A motor drives each arm of a wafer robot through a toothed belt and a hollow reducer. This is the belt's pulley on the reducer's input.

- Heights are measured down from the reducer case's lower face.
- Input shaft: 25 mm outside, 19 mm bore, ending at 16 mm, with a flat 0.5 mm deep.
- A liner tube, 18 mm outside, passes through the shaft and on to 18 mm. It turns slowly with the arm and must not be touched.
- Belt: 5 mm pitch with round HTD teeth, 9 mm wide, running from 7 to 16 mm. The motor's pulley has 16 teeth, and the ratio is 1.5. That pulley keeps the belt from sinking; this one must keep it from rising.
- The floor is at 28 mm. A slack belt must be drawn out under the pulley, so leave 10 mm there.
- Speed 1,960 rpm, peak torque 1 N m.
- Number: 600 a year.

Ratio 1.5 on 16 teeth gives 24 teeth, 37.1 mm over the tips. Under the grooves 3.9 mm of metal remains round the 25 mm bore.

The toothed part is 11 mm wide, 1 mm more than the belt on each side. Above it a plain hub, 41 mm across, stands 2 mm proud of the teeth and stops the belt from rising. The lower end has no flange, so a slack belt drops straight off. The pulley ends at 17 mm, which leaves 11 mm over the floor for the 9 mm belt.

A lip, 1 mm thick with a 21 mm hole, narrows the lower end of the bore. It stops on the shaft's end and so sets the height: the 5 mm hub stays 1 mm clear of the reducer's case. Its hole passes the liner with 1.5 mm all round.

An M3 set screw in the hub bears on the shaft's flat. At 1 N m the force there is 1 / 0.012 = 83 N. The blank is turned from 6061-T6 bar, and the grooves are then milled.

CAD program (build123d, mm):

```python
"""Arm pulley, drawn upside down: z runs downward in the robot, and z = 0 lies 6 mm under the reducer case's lower face."""

import math
from collections import namedtuple
from functools import cache
from build123d import *

Key = namedtuple("Key", "width length shaft_depth hub_depth")
KEYS = {10: Key(3, 16, 1.8, 1.4), 14: Key(5, 18, 3, 2.3)}
PITCH = 5
PITCH_LINE = 0.57
GROOVE_R, GROOVE_DEPTH, GROOVE_FLANK, TOOTH_TIP_R = 1.55, 2.15, 6, 0.5  # the HTD 5M groove: round root, flaring flanks, round tips
TEETH_W, PULLEY_HUB, PULLEY_RIM = 11, 6, 2
Reducer = namedtuple("Reducer", "body body_l flange flange_t circle bolt output top output_circle output_bolt output_bolts input bore input_l")
ARM_REDUCER = Reducer(66, 35, 80, 8, 73, 3, 56, 14, 42, 4, 6, 25, 19, 51)
ARM_TEETH = (16, 24)
ARM_PULLEY_HUB, ARM_PULLEY_LIP = 5, (21, 1)  # the lip stops on the input shaft's end, and so keeps the hub 1 clear of the reducer's case
UP = (0, 0, 1)
ON_FACE = (Align.CENTER, Align.CENTER, Align.MIN)
IN_FACE = (Align.CENTER, Align.CENTER, Align.MAX)
CUT = Mode.SUBTRACT


def polar(r, angle, at=(0, 0)):
    return at[0] + r * math.cos(math.radians(angle)), at[1] + r * math.sin(math.radians(angle))


def facing(at, way):
    """A place on a face, with z pointing out of it."""
    return Plane(at, z_dir=way).location


def drill(places, d, depth):
    """Holes into the face at each place; a tapped one has its thread's size."""
    with Locations(*places):
        Cylinder(d / 2, depth, align=IN_FACE, mode=CUT)


def disc(d, z0, z1, at=(0, 0), mode=Mode.ADD):
    with Locations((*at, z0)):
        Cylinder(d / 2, z1 - z0, align=ON_FACE, mode=mode)


def block(xs, ys, zs, mode=Mode.ADD):
    with Locations((sum(xs) / 2, sum(ys) / 2, sum(zs) / 2)):
        Box(*(abs(b - a) for a, b in (xs, ys, zs)), mode=mode)


def prism(sketch, z0, z1, mode=Mode.ADD):
    extrude(Pos(0, 0, z0) * sketch, z1 - z0, dir=UP, mode=mode)


def turned(*steps, z=0, mode=Mode.ADD):
    """A round body from z upward; each step is (diameter, height at which it ends)."""
    points = [(0, z)]
    for d, top in steps:
        points += [(d / 2, points[-1][1]), (d / 2, top)]
    with BuildSketch(Plane.XZ) as half:
        Polygon(*points, (0, points[-1][1]), align=None)
    revolve(half.sketch, Axis.Z, mode=mode)


def wraps(wheels):
    """For a taut line run anticlockwise round wheels (x, y, r): each wheel's angle of arrival and its wrap."""
    pairs = zip(wheels, wheels[1:] + wheels[:1])
    leave = [math.degrees(math.atan2(b[1] - a[1], b[0] - a[0]) - math.acos((a[2] - b[2]) / math.dist(a[:2], b[:2]))) for a, b in pairs]
    return [(leave[k - 1], (leave[k] - leave[k - 1]) % 360) for k in range(len(wheels))]


def arcs(wheels):
    return [[polar(r, start + wrap * f, (x, y)) for f in (0, 0.5, 1)] for (x, y, r), (start, wrap) in zip(wheels, wraps(wheels))]


def loop(wheels, grow=0):
    """The outline drawn taut round the wheels."""
    bends = arcs([(x, y, r + grow) for x, y, r in wheels])
    with BuildSketch() as s:
        with BuildLine():
            for k, bend in enumerate(bends):
                Line(bends[k - 1][2], bend[0])
                ThreePointArc(*bend)
        make_face()
    return s.sketch


def tip_r(teeth):
    return teeth * PITCH / math.tau - PITCH_LINE


@cache
def toothed(teeth):
    """The first groove lies on +x."""
    groove = loop([(0, 0, GROOVE_R), (GROOVE_DEPTH, 0, GROOVE_R + GROOVE_DEPTH * math.sin(math.radians(GROOVE_FLANK)))])
    with BuildSketch() as s:
        Circle(tip_r(teeth))
        with PolarLocations(tip_r(teeth) - GROOVE_DEPTH + GROOVE_R, teeth):
            add(groove, mode=CUT)
        fillet([v for v in s.vertices() if math.hypot(v.X, v.Y) > tip_r(teeth) - 0.01], TOOTH_TIP_R)
    return s.sketch


def hub_d(teeth):
    return round(2 * (tip_r(teeth) + PULLEY_RIM))


def set_screw_z(hub):
    return -min(hub, PULLEY_HUB) / 2


def pulley(teeth, bore, hub=PULLEY_HUB, set_screw=True, lip=None):
    """Teeth above z = 0 and the hub below; the hub is the belt's flange, and its set screw bears on a key or a flat."""
    steps = [(bore, TEETH_W - lip[1]), (lip[0], TEETH_W)] if lip else [(bore, TEETH_W)]
    with BuildPart() as p:
        disc(hub_d(teeth), -hub, 0)
        prism(toothed(teeth), 0, TEETH_W)
        turned(*steps, z=-hub, mode=CUT)
        if key := KEYS.get(bore):
            block((0, bore / 2 + key.hub_depth), (-key.width / 2, key.width / 2), (-hub, TEETH_W), CUT)
        if set_screw:
            drill([facing((hub_d(teeth) / 2, 0, set_screw_z(hub)), (1, 0, 0))], 3, hub_d(teeth) / 2)
    return p.part


@cache
def make_arm_pulley():
    return pulley(ARM_TEETH[1], ARM_REDUCER.input, ARM_PULLEY_HUB, lip=ARM_PULLEY_LIP)


result = make_arm_pulley()
```
